This is the long link between a welding robot's elbow and its wrist; 1,500 are made a year. Count from the middle of its rear face, X forward and Z up, with Y to the cable's side. The rear bolts to a hollow spindle with eight M5 on an 80 mm circle and two 4 mm dowels at Z ±39. The wrist bolts on at X 543 with six M5: at Y −38 and −55, Z ±46, and at Y −87, Z ±47. Two 4 mm dowels at Y −71, Z ±46 place it. A 24 mm torch cable runs along the axis and is laid in from the +Y side. Two motors, 60 mm square, lie one behind the other on the −Y side and must be reached from there; their leads cross over between them through a 20 x 40 mm grommet. The rear motor hangs by its gear case from the link, on four M4 at X 374 and 385, Z ±16, and two 4 mm dowels at X 385, Z ±24.5; the front one comes in with the wrist. With the rear joint at zero, a 6 mm pin goes through this link at Y −54.7, Z 30.3 into the elbow. At 3 g the load bends the front joint with about 95 N m and the rear one with about 380 N m.

Cable and motors need two rooms that open to opposite sides. A web at Y −26, 5 mm thick, parts them and ties the two flanks together. Such a shape suits a sand casting in A356, milled from both sides.

- **Rear:** the flange is 12 mm thick, to give the M5 screws their thread, and has a 64 mm bore for cable and leads.
- **Depth:** the link stays slim behind the motors. From X 173 to 228 it swells from 50 to 101 mm on the −Y side of the axis, and the motor bay begins within that length.
- **Web:** it thickens to 8 mm where the rear motor's gear case is screwed on. The grommet's window sits at X 403, between the motors.
- **Front:** the outer screws lie at Z ±47, where the skin has drawn in to 49.8 mm and would leave only 0.3 mm outside the thread. A low band, 53.5 mm out at the web, still stands at 52.2 mm there and leaves 2.7 mm.

Sheet or cast covers can close both rooms, with tapped holes along each rim.

The model, in FreeCAD:

```python
"""Forearm. Its rear face lies at X 177 here: take off 177 for the brief's X. Y and Z are the same."""

import math
import FreeCAD as App
import Part
from FreeCAD import Vector

X = Vector(1, 0, 0)
Y = Vector(0, 1, 0)
Z = Vector(0, 0, 1)
DRAFT, STOCK = 1.5, 3
GAUGE_D, EAR_D = 6, 16  # with its axis at zero, a gauge pin slides through a reamed hole in each of the two links
J4_MARK_Y = -8
J4_BORE = 62
ROOT_X, ROOT_T, SWELL_X, HOOD_END, CASE_X = 177, 12, (350, 405), 625, 720
HALF_H, HOOD_Y, HOOD_SEAM_Y, WEB_Y, BEAM_Y = 51.5, 43, 2, -26, -101
JOINT_HALF = 53.5  # a low band round the wrist's joint gives its six screws their walls
J6_MOTOR_X = 545
J6_CASE_T = 23
J6_CASE_Y = -34
PITCH = {4: 0.7, 5: 0.8}


def grid(xs, ys, zs):
    return [Vector(x, y, z) for x in xs for y in ys for z in zs]


def across_x(x):
    return App.Placement(Vector(x, 0, 0), App.Rotation(Vector(1, 1, 1), 120))


def across_y(y):
    return App.Placement(Vector(0, y, 0), App.Rotation(X, 90))


def across_z(z):
    return App.Placement(Vector(0, 0, z), App.Rotation())


def outline(plane, points, radius=0):
    """A polygon with rounded corners; radius is one for all corners or a list."""
    radii = radius if isinstance(radius, list) else [radius] * len(points)
    points = [plane.multVec(Vector(u, v, 0)) for u, v in points]
    corners = []
    for a, b, c, r in zip(points[-1:] + points, points, points[1:] + points[:1], radii):
        if r:
            back, go = (a - b).normalize(), (c - b).normalize()
            half = back.getAngle(go) / 2
            reach = r / math.tan(half)
            middle = b + (back + go).normalize() * (r / math.sin(half) - r)
            corners.append([b + back * reach, middle, b + go * reach])
        else:
            corners.append([b])
    edges = []
    for corner, following in zip(corners, corners[1:] + corners[:1]):
        if len(corner) == 3:
            edges.append(Part.Arc(*corner).toShape())
        edges.append(Part.LineSegment(corner[-1], following[0]).toShape())
    return Part.Wire(edges)


def oblong(u0, u1, v0, v1):
    return [(u0, v0), (u1, v0), (u1, v1), (u0, v1)]


def both_sides(points):
    return [*points, *((u, -v) for u, v in reversed(points))]


def extruded(plane, points, length, radius=0):
    """A prism along the plane's normal."""
    return Part.Face(outline(plane, points, radius)).extrude(plane.Rotation.multVec(Z) * length)


def slab(u0, u1, v0, v1, parting, end, radius=0, edge=0, draft=DRAFT):
    """An XZ oblong on the parting plane, drawn with draft to its end."""
    inset = abs(end - parting) * math.tan(math.radians(draft))
    body = Part.makeLoft([
        outline(across_y(parting), oblong(u0, u1, v0, v1), radius),
        outline(across_y(end), oblong(u0 + inset, u1 - inset, v0 + inset, v1 - inset), max(radius - inset, 0)),
    ], True, True)
    if edge:
        body = body.makeFillet(edge, [e for e in body.Edges if abs(e.CenterOfMass.y - end) < 0.01])
    return body


def turned(points, spots, up):
    """Cutters turned from an (r, z) contour, with their mouths on the spots."""
    ring = [Vector(r, 0, z) for r, z in points]
    tool = Part.Face(Part.makePolygon(ring + ring[:1])).revolve(Vector(0, 0, 0), Z, 360)
    return [tool.transformed(App.Placement(p, App.Rotation(Z, up)).toMatrix()) for p in spots]


def drilled(spots, up, d, depth):
    point = d / 2 / math.tan(math.radians(59))
    return turned([(0, -depth - point), (d / 2, -depth), (d / 2, 0), (0, 0)], spots, up)


def reamed(spots, up, d, depth):
    return drilled(spots, up, d, depth + 1)


def tapped(spots, up, d, depth):
    core, deep = round(d - PITCH[d] + 0.001, 1) / 2, depth + 2 * PITCH[d]
    point = core / math.tan(math.radians(59))
    return turned([(0, -deep - point), (core, -deep), (core, -depth), (d / 2, -depth), (d / 2, 0), (0, 0)], spots, up)


def pocket(at, up, w, h, r, depth):
    """A pocket sunk along Y from its mouth."""
    return extruded(across_y(at.y), oblong(at.x - w / 2, at.x + w / 2, at.z - h / 2, at.z + h / 2), depth * up.y, r)


J6_LID_X = J6_MOTOR_X + J6_CASE_T
ROOT_ANGLES = [math.radians(22.5 + 45 * k) for k in range(8)]
ROOT_SCREWS = [Vector(ROOT_X, 40 * math.cos(a), 40 * math.sin(a)) for a in ROOT_ANGLES]
ROOT_DOWELS = grid([ROOT_X], [0], (-39, 39))
HOOD_SCREWS = grid((212, 560), [HOOD_SEAM_Y], (-41, 41))
BAY_SCREWS = grid((424, 518, 612, 696), [BEAM_Y], (-42, 42))
BLANKING_SCREWS = grid([CASE_X - 9], [WEB_Y], (-39, 39))
J6_CASE_SCREWS = grid((J6_MOTOR_X + 6, J6_LID_X - 6), [WEB_Y], (-16, 16))
J6_CASE_DOWELS = grid([J6_LID_X - 6], [WEB_Y], (-24.5, 24.5))
WRIST_SCREWS = grid([CASE_X], (-38, -55), (-46, 46))
CORNER_SCREWS = grid([CASE_X], [-87], (-47, 47))
CASE_DOWELS = grid([CASE_X], [-71], (-46, 46))

J4_GAUGE = Vector(0, 62.5 * math.cos(math.radians(151)), 62.5 * math.sin(math.radians(151)))
FOREARM_REAR = [(-50, 24), (-21, HALF_H - 0.5), (0, HALF_H)]
FOREARM_BAY = [(BEAM_Y - STOCK, 47), (BEAM_Y + 1, HALF_H - 2), (0, HALF_H)]
BAY_X, BAY_HALF, BULKHEAD_X, BULKHEAD_T, WEB_T = (420, 690), 35, 372, 6, 5
WINDOW, WINDOW_W, WINDOW_H = Vector(580, WEB_Y - WEB_T / 2, -12), 20, 40  # in the web, between the wrist motors: passes their plugs, and is shut by a grommet
SWELL_ROOM = [(SWELL_X[0], [(-41, 19), (-17, 41)]), *[(BULKHEAD_X - x, [(-57, 26), (-41, 41)]) for x in (5, 0)]]  # keeps the wall even where the forearm swells behind the bulkhead
J4_EAR_X = ROOT_X + 17


def hood_boss(spot):
    z = math.copysign(52, spot.z)
    return oblong(spot.x - 9, spot.x + 9, z - 19, z + 19)


def forearm_section(x, points):
    points = both_sides([*points, (HOOD_SEAM_Y + STOCK, HALF_H - 0.15)])
    return outline(across_x(x), points, [4 if u < -1 else 0 for u, v in points])


def forearm_body():
    stations = ((ROOT_X - 8, FOREARM_REAR), (SWELL_X[0], FOREARM_REAR), (SWELL_X[1], FOREARM_BAY), (CASE_X + 8, FOREARM_BAY))
    flange = extruded(across_x(ROOT_X - 8), both_sides([(0, HALF_H - 1), (6, HALF_H - 1.2), (HOOD_Y, 32)]), 30)
    flange = flange.common(slab(ROOT_X - 20, ROOT_X + ROOT_T + 1, -70, 70, 0, 50))
    body = Part.makeLoft([forearm_section(x, points) for x, points in stations], True, True)
    body = body.fuse(flange).removeSplitter()
    ends = (ROOT_X - 4, CASE_X + 5, -70, 70)
    body = body.common(slab(*ends, 0, -110).fuse(slab(*ends, 0, 50)))
    body = body.cut(extruded(across_z(-60), [(HOOD_END, 20), (HOOD_END + 2, WEB_Y), (760, WEB_Y), (760, 20)], 120, 4))
    for pad in (
        slab(436, 534, -HALF_H - 1.5, -36, 0, -72, 3, draft=1.2),
        slab(ROOT_X + 1, J4_EAR_X + 1, J4_GAUGE.z - EAR_D / 2, J4_GAUGE.z + EAR_D / 2, 0, J4_GAUGE.y - 7, 4, edge=2, draft=1.2),
        slab(CASE_X - 22, CASE_X + 4, -JOINT_HALF, JOINT_HALF, WEB_Y, BEAM_Y + 5, 3, draft=1.2),
    ):
        body = body.fuse(pad)
    return body.removeSplitter()


def forearm_room():
    bay = [(-94.5, BAY_HALF), (-85.5, 44), (WEB_Y - WEB_T, 44)]
    # the rear room ends inside the swell's room
    room = extruded(across_x(ROOT_X + ROOT_T), both_sides([(-44, 21), (-19, 45), (12, 45)]), BULKHEAD_X - 3 - ROOT_X - ROOT_T, 3)
    room = room.fuse(extruded(across_x(BULKHEAD_X - 10), oblong(WEB_Y, 12, -45, 45), HOOD_END - BULKHEAD_X + 20, 3))
    swell = [outline(across_x(x), both_sides([*points, (0, points[-1][1])]), 3) for x, points in SWELL_ROOM]
    room = room.fuse(Part.makeLoft(swell, True, True)).removeSplitter()
    sill = Vector(BULKHEAD_X, WEB_Y, 0)
    room = room.makeFillet(WEB_T, [e for e in room.Edges if (e.CenterOfMass - sill).Length < 0.01])  # the wrist's leads pass over this edge
    for spot in HOOD_SCREWS:
        room = room.cut(extruded(across_y(20), hood_boss(spot), 80, 8))
    room = room.fuse(Part.makeCylinder(J4_BORE / 2 + 1, 30, Vector(ROOT_X - 10, 0, 0), X))
    bay_stations = ((BULKHEAD_X + BULKHEAD_T, [(-66, 27), (-54, 42), (WEB_Y - WEB_T, 42)]), (412, bay), (702, bay))
    room = room.fuse(Part.makeLoft([outline(across_x(x), both_sides(points)) for x, points in bay_stations], True, True))
    window = oblong(WINDOW.x - WINDOW_W / 2, WINDOW.x + WINDOW_W / 2, WINDOW.z - WINDOW_H / 2, WINDOW.z + WINDOW_H / 2)
    room = room.fuse(extruded(across_y(WEB_Y + 1), window, WEB_T + 2, 3))
    room = room.cut(extruded(across_y(WEB_Y - 1), oblong(J6_MOTOR_X - 1, J6_LID_X + 1, -30, 30), WEB_Y - J6_CASE_Y + 1, 4))
    room = room.fuse(extruded(across_y(-88), oblong(*BAY_X, -BAY_HALF, BAY_HALF), 22, 8))
    room = room.fuse(extruded(across_x(698), oblong(-95, WEB_Y - 5.5, -42, 42), 34, 3))
    room = room.fuse(extruded(across_x(678), oblong(-95.5, -80, -BAY_HALF + 1, BAY_HALF - 1), 54, 3))
    return room.removeSplitter()


FOREARM_CUTS = [
    # hood face
    pocket(Vector(420.5, HOOD_SEAM_Y + STOCK, 0), Y, 460, 130, 11, STOCK),
    # root face
    pocket(Vector(ROOT_X - 12, HOOD_Y, 0), Y, 24, 140, 11, HOOD_Y + 51),
    # front face
    pocket(Vector(CASE_X + 12, WEB_Y, 0), Y, 24, 140, 11, WEB_Y - BEAM_Y + 0.5),
    *tapped(HOOD_SCREWS, Y, 5, 11),
    # cover face
    Part.makeBox(340, STOCK + 1, 104, Vector(390, BEAM_Y - STOCK - 1, -52)),
    # J6 case seat
    pocket(Vector(J6_MOTOR_X + J6_CASE_T / 2, J6_CASE_Y - STOCK, 0), -Y, 34, 70, 11, STOCK),
    # J6 case way
    pocket(Vector(J6_LID_X + 2, BEAM_Y, -34), -Y, 62, 20, 5.5, 17),
    *tapped(BAY_SCREWS, -Y, 4, 8),
    # J6 case screws, with countersunk heads
    *drilled(J6_CASE_SCREWS, Y, 4.5, WEB_Y - J6_CASE_Y + 0.5),
    *turned([(0, -4.48), (4.48, 0), (0, 0)], J6_CASE_SCREWS, Y),
    *tapped(BLANKING_SCREWS, Y, 4, 10),
    *reamed(J6_CASE_DOWELS, Y, 4, WEB_Y - J6_CASE_Y + 0.5),
    # mastering pin
    *reamed([J4_GAUGE + X * (J4_EAR_X + 0.5)], X, GAUGE_D, 17),
    # zero mark: a dimple, which lines up with its mate across the joint when the axis is at zero
    *drilled([Vector(ROOT_X + 3, J4_MARK_Y, HALF_H + 0.5)], Z, 2, 1.5),
    *tapped(ROOT_SCREWS, -X, 5, ROOT_T + 2),
    *reamed(ROOT_DOWELS, -X, 4, 5.5),
    *tapped(WRIST_SCREWS, X, 5, 15),
    *tapped(CORNER_SCREWS, X, 5, 15),
    *reamed(CASE_DOWELS, X, 4, 5.5),
    # equipment pad
    *tapped(grid((446, 524), (-28, -62), [-HALF_H - 1.5]), -Z, 5, 5),
]

part = forearm_body().cut(forearm_room())
for tool in FOREARM_CUTS:
    part = part.cut(tool)

result = part.removeSplitter()
Part.show(result)
```
